Twelve magnets turn inside the stator of a gearless wind generator. Your part holds them on the shaft and closes their magnetic circuit. Heights are measured down from a shoulder on the shaft, 31 mm across, against which the part sits.

- Shaft: 22.03 mm across down to 19.5 mm, with a key 6 mm wide and 14 long, its middle at 9 mm, standing 2.5 mm proud.
- Magnets: flat-backed tiles, 16.7 mm wide, 4 thick and 30 long, from 0 to 30 mm. Their outer faces belong at radius 39.4 mm, evenly spaced; north and south alternate.
- Lower bearing's fixed boss: up to 48 mm across, reaching up to 19.5 mm. The part turns round it.

Each pole sends about 0.5 mWb back through the part, half to either neighbour. Torque is 4.3 N m rated, with shocks of 26. Speed reaches 950 rpm in a storm with a broken cable. 5,000 a year.

The drum is the magnets' return path, so it has to be iron. Grooves, keyway and recess all run along the axis, and can be pressed from powder in one stroke; at 5,000 a year that saves milling twelve grooves in each. Only the bore is turned after sintering, true to the grooves.

The drum is 75 mm across and 30 long, like the magnets. Each groove has a flat floor at radius 35.35 mm, which leaves 0.05 mm for glue. It is 16.9 mm wide, so a tile has 0.1 mm each side to be spaced evenly. Its walls are only 1.2 mm high: taller ones would lead flux from magnet to magnet.

A recess of 55 x 13 mm takes in the bearing's boss, with 3.5 mm round it and 2.5 above. The ring left there is 7.85 mm thick: 0.25 mWb over 7.85 x 30 mm is 1.1 T, which sintered iron carries.

The remaining 17 mm of bore is a 0.03 mm press fit, with a keyway for the shocks.

CAD program (CadQuery, mm):

```python
"""Rotor drum, as finished. Sintered iron, the magnets' return path.

z runs up from the lower end, where the recess opens; the shaft's shoulder is at z = 30.
"""

import cadquery as cq

LEAD_IN = 0.5  # chamfer at the bore's mouths
CAST_FILLET = 1.5
STATOR_BORE = 80
STACK_L = 30
POLES, AIR_GAP, MAGNET_W, MAGNET_T, GLUE_LINE = 12, 0.6, 16.7, 4, 0.05
MAGNET_R = STATOR_BORE / 2 - AIR_GAP
DRUM_D, DRUM_BORE, DRUM_RECESS_D, DRUM_RECESS = 75, 22, 55, 13  # the lower bearing nests in the drum
DRUM_KEY = (6, 14, 3.5, 2.8)
DIE_R = 0.25  # corners of the drum's keyway and grooves


def drum_outline():
    """The drum from above, with a groove for each magnet."""
    grooves = (
        cq.Workplane("XY")
        .polarArray(MAGNET_R - MAGNET_T - GLUE_LINE, 0, 360, POLES)
        .rect(MAGNET_T, MAGNET_W + 4 * GLUE_LINE, centered=(False, True))
        .extrude(STACK_L)
    )
    return cq.Workplane("XY").circle(DRUM_D / 2).extrude(STACK_L).cut(grooves).edges("|Z").fillet(DIE_R)


side, _, _, keyway = DRUM_KEY

recess = cq.Workplane("XY").circle(DRUM_RECESS_D / 2).extrude(DRUM_RECESS).faces(">Z").edges().fillet(CAST_FILLET)
bore = cq.Workplane("XY").circle(DRUM_BORE / 2).extrude(STACK_L)
key_slot = (
    cq.Workplane("XY")
    .box(DRUM_BORE / 2 + keyway, side, STACK_L, centered=(False, True, False))
    .edges("|Z and >X")
    .fillet(DIE_R)
)

drum = drum_outline().cut(recess).cut(bore)
# both mouths of the bore
drum = (
    drum.edges("%CIRCLE")
    .filter(lambda e: abs(e.radius() - DRUM_BORE / 2) < 1e-4)
    .chamfer(LEAD_IN)
)
drum = drum.cut(key_slot)

result = drum
```
